- Level beam of a two-axis loader, indoors; 60 a year.
- Datum: near end, centre line, top face. Finished length 2,940 mm, including a 4.76 mm plate welded on each end. 256 mm feet are welded under both ends, with 9 mm holes in line with the stop screws.
- Two rails, 20 mm wide, at ±70, from 5 to 2,935. M5 every 60 from 30.
- Two racks, 1,380 long, from 5. Tooth tips at +20, back at +44. M6 at +36, eleven each, every 125 from 70 and 1,450. 6 mm dowels at 25, 1,365, 1,405 and 2,745.
- End stops: M8 at −34 and +6, 15 from each end.
- Tapped bars inside take these screws.
- Rack side: M5 for a tray, 23 below the top, every 210 from 300 to 1,770. For earthing, M5 at 1,610, also 23 below, and M6 at 1,815, 56 below. Other side: M4 for switch strips, 27 below, 14 and 220 from each end.
- Load: 900 N at mid-span, 540 N of it 202 mm aside. Sag at most 0.5 mm.

The load hangs beside the beam, so I want a closed section: steel box 203.2 × 82.55 × 6.35 mm, sawn to 2,930.5 mm. With the seats cut, its I is about 3.7 × 10⁶ mm⁴. Over the 2,428 mm between the feet, 900 N sags it by 0.35 mm, even with the ends counted as free.

Rails and rack need flat, parallel seats, and welding bends the tube. The seats are therefore milled after welding, all in one set-up, 2 mm deep. One rail seat has a shoulder outboard and the rack's seat has one behind its back. The second rail's seat is 2 mm free on both sides, so that rail can be aligned to the first.

The wall under the seats is then 4.35 mm, so the top holes are plain clearance and the bars inside hold the threads. The dowel holes are drilled and reamed through the set rack. Under the stop screws, 6.8 mm holes go on through the bottom wall; they drain the tube and bolt it down for milling.

CAD program (FreeCAD, mm):

```python
"""Beam tube. y counts from the finished near end, so the tube itself starts at 4.76.
z = 0 is at half its height: the brief's top face lies at z = +41.275. The rack is on the +x side."""

import FreeCAD as App
import Part
from FreeCAD import Vector

CORE = {3: 2.5, 4: 3.3, 5: 4.2, 6: 5, 8: 6.8, 12: 10.2}
CLEAR = {3: 3.4, 4: 4.5, 5: 5.5, 6: 6.6, 8: 9}
RAIL_W = 20
RAIL_PITCH = 60
RAIL_END = 25
MODULE = 2
RACK_BACK = 22
RACK_HOLE = 14
RACK_SCREW_PITCH, RACK_DOWEL_END = 125, 20
DOWEL_SEAT = 5.98
BEAM_L, BEAM_W, BEAM_H, BEAM_R = 2940, 203.2, 82.55, 12.7
BEAM_WALL, CAP_T = 6.35, 4.76
SEAT_Z, SEAT_DEPTH, SEAT_SPARE = 799, 2, 2
BEAM_TOP = SEAT_Z + SEAT_DEPTH
GAUGE, X_RAIL_START = 140, 5
X_RAIL_L = BEAM_L - 2 * X_RAIL_START
X_RACK_LINE, X_RACK_L = 22, 1380
STOP_SCREWS = 40
STOP_X = -14
STOP_Y = 15
TRACK_Y = 117
TRACK_Z = 774
TRACK_SCREWS = 206
TRAY_SCREW_Z, TRAY_SCREWS = 778, range(300, 1771, 210)
BEAM_EARTH = 1610  # M5 earth screw
STUD_Y = 1815
STUD_Z = 745
UP = Vector(0, 0, 1)
LEFT = Vector(-1, 0, 0)
RIGHT = Vector(1, 0, 0)


def pair(apart, middle=0):
    return (middle - apart / 2, middle + apart / 2)


def row(length, pitch, end):
    """Places at an even pitch, centred on a length, no nearer its ends than end."""
    steps = int((length - 2 * end) // pitch)
    return [(length - steps * pitch) / 2 + k * pitch for k in range(steps + 1)]


BEAM_ENDS = ((0, 1), (BEAM_L, -1))  # each end, and the way inward from it
X_RACKS = [X_RAIL_START + k * X_RACK_L for k in range(2)]
BEAM = Vector(0, 0, BEAM_TOP - BEAM_H / 2)


def drill(shape, points, way, d, depth):
    """Holes from points of the product, in a face of the beam that looks along way."""
    return shape.cut([Part.makeCylinder(d / 2, depth, p - BEAM, way * -1) for p in points])


def rail_holes(length):
    return [Vector(x, X_RAIL_START + y, SEAT_Z) for x in pair(GAUGE) for y in row(length, RAIL_PITCH, RAIL_END)]


def rack_holes(length):
    return [Vector(X_RACK_LINE + RACK_HOLE, start + y, SEAT_Z)
            for start in X_RACKS for y in row(length, RACK_SCREW_PITCH, 2 * RACK_DOWEL_END)]


def rack_dowel_holes(length):
    return [Vector(X_RACK_LINE + RACK_HOLE, start + y, SEAT_Z)
            for start in X_RACKS for y in (RACK_DOWEL_END, length - RACK_DOWEL_END)]


STOP_HOLES = [Vector(x, end + way * STOP_Y, BEAM_TOP) for end, way in BEAM_ENDS for x in pair(STOP_SCREWS, STOP_X)]
TRACK_END_HOLES = [Vector(-BEAM_W / 2, y, TRACK_Z)
                   for end, way in BEAM_ENDS for y in pair(TRACK_SCREWS, end + way * TRACK_Y)]
TRAY_HOLES = [Vector(BEAM_W / 2, y, TRAY_SCREW_Z) for y in TRAY_SCREWS]
EARTH_POINT = Vector(BEAM_W / 2, BEAM_EARTH, TRAY_SCREW_Z)
STUD = Vector(BEAM_W / 2, STUD_Y, STUD_Z)


def beam_seats():
    """From and to, across the beam: the reference rail has a shoulder outboard, the rack one behind its back."""
    inner, outer = GAUGE / 2 - RAIL_W / 2 - SEAT_SPARE, GAUGE / 2 + RAIL_W / 2
    return [(-outer, -inner), (X_RACK_LINE - MODULE - SEAT_SPARE, X_RACK_LINE + RACK_BACK), (inner, outer + SEAT_SPARE)]


def rounded_bar(width, height, radius):
    """A bar between the end caps, with its four long edges rounded."""
    length = BEAM_L - 2 * CAP_T
    bar = Part.makeBox(width, length, height, Vector(-width / 2, CAP_T, -height / 2))
    return bar.makeFillet(radius, [e for e in bar.Edges if abs(e.Length - length) < 0.001])


tube = rounded_bar(BEAM_W, BEAM_H, BEAM_R).cut(
    rounded_bar(BEAM_W - 2 * BEAM_WALL, BEAM_H - 2 * BEAM_WALL, BEAM_R - BEAM_WALL))
for x0, x1 in beam_seats():
    tube = tube.cut(Part.makeBox(x1 - x0, BEAM_L, SEAT_DEPTH, Vector(x0, 0, BEAM_H / 2 - SEAT_DEPTH)))
tube = drill(tube, rail_holes(X_RAIL_L), UP, CLEAR[5], BEAM_WALL)
tube = drill(tube, rack_holes(X_RACK_L), UP, CLEAR[6], BEAM_WALL)
tube = drill(tube, rack_dowel_holes(X_RACK_L), UP, DOWEL_SEAT, BEAM_WALL)  # drilled and reamed through the set rack
tube = drill(tube, STOP_HOLES, UP, CLEAR[8], BEAM_WALL)
tube = drill(tube, STOP_HOLES, UP, CORE[8], BEAM_H)  # these vent and drain it, and bolt it down for milling
tube = drill(tube, TRACK_END_HOLES, LEFT, 4, BEAM_WALL)
tube = drill(tube, TRAY_HOLES + [EARTH_POINT], RIGHT, 5, BEAM_WALL)
tube = drill(tube, [STUD], RIGHT, 6, BEAM_WALL)

result = tube
Part.show(result)
```
